- Ties the tops of a wafer cassette's two side plates together and carries its two folding handles.
- Datum: centre of the underside; x runs from plate to plate.
- Side plates: inner faces 262.8 mm apart, to be held within 0.1 mm. Two M4 screws come through each at y ±29.5, z 5.5 mm and reach 7.8 mm past the face.
- Handles: U-shaped, 8 mm thick, legs from y 38.5 to 48.5 mm on both sides. They turn on 3 × 20 mm pins at x ±30, z 6.3 mm, and reach 58 mm outward when folded.
- The next cassette stands at z 11 mm; nothing may rise above that.
- A clear cover lies 8 mm below the underside.
- Load: 260 N upward through the handle pins, without lasting bend.
- Cleanroom, water wash; 500 a year.

The handles must disappear below 11 mm, so the bridge is a tray of that height, milled from 6061-T6 plate and anodised. A 2 mm floor leaves room for the 8 mm handles with 0.3 mm beneath them. The tray must be tipped to drain.

Each handle leg runs in an 11 mm channel between a 4 mm rim and a 17 mm rib. The pin sits in both, so it is loaded in double shear. Its holes are 2.98 mm for a press fit and run on through the rib, so a pin can be driven out inward.

Four blocks at the ends take the M4 screws in threads 9.5 mm deep. Between ribs and blocks only floor and rims carry the load. There, 130 N × 66 mm over a section modulus of about 240 mm³ gives 36 MPa, far below yield. The ends are milled to length, because they set the distance between the plates.

The part in build123d (millimetres):

```python
"""Bridge."""

from build123d import *

WIDTH = 288
HEIGHT = 205
SIDES = (-1, 1)
ON_BASE = (Align.CENTER, Align.CENTER, Align.MIN)
SLOT_SPAN = 278
SLOT_DEPTH = 7.6
INNER_X = SLOT_SPAN / 2 - SLOT_DEPTH
M4 = 4
BRIDGE_W, BRIDGE_T, FLOOR_T, RIM_T, BRIDGE_EDGE = 106, 11, 2, 4, 1
RIB_L, RIB_W, RIB_Y, BLOCK_X, RIB_R = 130, 17, 29.5, 94, 2
BRIDGE_Z = HEIGHT - BRIDGE_T
BRIDGE_SCREWS = [(y, BRIDGE_Z + BRIDGE_T / 2) for y in (-RIB_Y, RIB_Y)]
BRIDGE_THREAD = 9.5
HANDLE_T = 8
FLOOR_PLAY = 0.3
HINGE_X, HINGE_Z = 30, FLOOR_T + FLOOR_PLAY + HANDLE_T / 2
HINGE_SEAT = 2.98
HINGES = [Location((s * HINGE_X, t * BRIDGE_W / 2, HINGE_Z), (-t * 90, 0, 0)) for s in SIDES for t in SIDES]


def bridge_islands():
    """Ribs and screw blocks; the blocks run out past the bridge's ends."""
    block_l = INNER_X + 2 * RIB_R - BLOCK_X
    with BuildSketch() as islands:
        with GridLocations(0, 2 * RIB_Y, 1, 2):
            RectangleRounded(RIB_L, RIB_W, RIB_R)
        with GridLocations(2 * BLOCK_X + block_l, 2 * RIB_Y, 2, 2):
            RectangleRounded(block_l, RIB_W, RIB_R)
    return islands.sketch


islands = bridge_islands()
with BuildPart() as bridge:
    Box(WIDTH, BRIDGE_W, FLOOR_T, align=ON_BASE)
    with BuildSketch():
        add(islands)
        with GridLocations(0, BRIDGE_W - RIM_T, 1, 2):
            Rectangle(WIDTH, RIM_T)
    extrude(amount=BRIDGE_T)
    chamfer(bridge.edges().group_by(Axis.Z)[-1], BRIDGE_EDGE)
    Box(2 * INNER_X, BRIDGE_W, BRIDGE_T, align=ON_BASE, mode=Mode.INTERSECT)
    with Locations([Location((s * INNER_X, y, z - BRIDGE_Z), (0, s * 90, 0)) for s in SIDES for y, z in BRIDGE_SCREWS]):
        Hole(M4 / 2, BRIDGE_THREAD)
    with Locations(HINGES):
        Hole(HINGE_SEAT / 2, BRIDGE_W / 2)

result = bridge.part
```
